A cart wheel runs in a welded steel box. On each side of the wheel up to 13 kN comes up from a bearing into a flat bar, centred 102.5 mm from the wheel's middle plane. The bar's upper face lies 58 mm below the box's top plate, and two cross walls stand 206 mm apart at its ends. Design the piece that carries the load from bar to top plate. Screw heads take the space up to 66 mm from the middle plane, and the box ends at 145 mm. It sits under a painted indoor cart, and 320 are needed each year.

The gap fixes the height at 58 mm and the length at 206 mm, which leaves thickness and place to choose. A plain laser-cut rectangle of 16 mm S235 plate does it.

I set its middle at 126 mm. That keeps it well clear of the screws and leaves 11 mm of ledge outside it for a fillet weld. The price is an offset of 23.5 mm from the bearing's load, a moment of 13 kN x 23.5 mm = 306 N m. If the cheek alone takes it, bending gives 306,000/(206 x 16²/6) = 35 MPa, while plain compression adds only 4 MPa. So bending sets the thickness, and there is ample reserve. No holes or cut-outs are needed.

The model, in CadQuery:

```python
"""Cheek, drawn about its own centre, which lies 126 mm from the wheel's middle plane: x along its length, y up, z through its thickness."""

import cadquery as cq

RAIL_Z = 20
DECK_T = 10
DECK_Z = RAIL_Z + 580
UNDER_Z = DECK_Z - DECK_T
BEAM_H = 160
TREAD_D = 300
AXLE_Z = RAIL_Z + TREAD_D / 2
SEAT_H = 105
PAD_T = 22
PAD_Z = UNDER_Z - BEAM_H - PAD_T
SLEW_H = 35
SPIGOT_H = 3
TOP_T = 20
TOP_Z = PAD_Z - SLEW_H + SPIGOT_H - TOP_T
SEAT_T = 25
CHEEK_T = 16
SEAT_STOCK = 2
SEAT_Z, BOX_V, SEAT_BAR_T = AXLE_Z + SEAT_H, SEAT_H - SEAT_STOCK, SEAT_T - SEAT_STOCK
CHEEK_H = TOP_Z - SEAT_Z - SEAT_BAR_T

result = cq.Workplane("XY").box(2 * BOX_V, CHEEK_H, CHEEK_T)
```
